Power tool handle, trigger for two or three fingers. Distances run along the grip from the pivot axis.

- Pivot: two facing sockets of 4.3 mm bore in the handle's halves, each starting 7.3 mm from the middle plane.
- The trigger comes out through a slot 14.6 mm wide, from 2.9 to 54.5 mm. The slot's front wall is the rest stop; its floor stops the squeeze after 6.5 degrees.
- At 33 mm, a switch plunger and a 7 mm return spring press outward on the trigger. At rest they meet it level with the pivot axis. The plunger needs 3.5 mm of stroke and has 4.2 mm.
- Squeeze: up to 50 N.
- It must be easy to see, and it is laid into one half of the handle before the other closes.
- 30,000 a year.

I mould it in orange PA6, tough and smooth enough to run on its own pivots, so no separate pin is needed. Two stub ends of 4 mm, 22 mm over all, drop into one handle half and are trapped by the other.

The finger face is 50 mm long and 14 mm wide, leaving 0.3 mm at each side of the slot. At the pivot end it rises into a horn 20 mm high, whose flat front rests on the slot's wall. The horn also keeps the fingers from sliding off that end.

Inside, the trigger is a shell with 2 mm walls, open toward the switch. A cross-shaped rib at 33 mm gives plunger and spring their seat. There 6.5 degrees is 33 x 0.114 = 3.8 mm, enough for the switch and within its travel.

A neck 6 mm wide joins shell and pivot. A 50 N squeeze puts about 2 MPa of shear on it.

The part in CadQuery (millimetres):

```python
"""Trigger."""

import cadquery as cq

DRAFT = 1
TRIGGER_L = 53
TRIGGER_HALF = 7
SWITCH_AT = (33, -16)


def trigger_body(inset=0):
    face = [(0, -5), (TRIGGER_L, -5), (TRIGGER_L, 11), (11, 11), (7, 20), (0, 20)]
    profile = cq.Workplane("XZ").polyline(face).close()
    if inset:
        profile = profile.offset2D(-inset, "intersection")
    side = profile.extrude(10, both=True)
    # the inner corner grows with the inset, the outer ones shrink
    for x, z, radius in [
        (TRIGGER_L, 11, 4 - inset),
        (11, 11, 7 + inset),
        (7, 20, 2.2 - inset),
    ]:
        side = side.edges(cq.selectors.NearestToPointSelector((x, 0, z))).fillet(radius)

    plan = (
        cq.Sketch()
        .rect(TRIGGER_L - 3 - 2 * inset, 2 * (TRIGGER_HALF - inset))
        .vertices()
        .fillet(3.5 - inset)
        .reset()
    )
    block = (
        cq.Workplane("XY", origin=((3 + TRIGGER_L) / 2, 0, -inset))
        .placeSketch(plan)
        .extrude(22 + inset, taper=DRAFT)
    )
    return side.intersect(block)


def axle(d, length):
    """A cylinder across the origin, along y."""
    return cq.Workplane("XZ").circle(d / 2).extrude(length / 2, both=True)


def trigger_forms():
    neck = cq.Workplane("XY", origin=(0, 0, -2)).box(4.8, 6, 4.2, centered=(False, True, False))
    outside = (
        trigger_body()
        .union(neck)
        .union(axle(4, 22))
        .union(axle(5.4, 2 * TRIGGER_HALF))
    )
    # cross rib for the plunger and the spring
    rib_top = cq.Plane(origin=(SWITCH_AT[0], 0, 10), xDir=(1, 0, 0), normal=(0, 0, -1))
    room = (
        trigger_body(2)
        .cut(cq.Workplane(rib_top).rect(2, 11).extrude(10, taper=DRAFT))
        .cut(cq.Workplane(rib_top).rect(10, 2).extrude(10, taper=DRAFT))
    )
    return outside, room


outside, room = trigger_forms()
result = outside.cut(room)
```
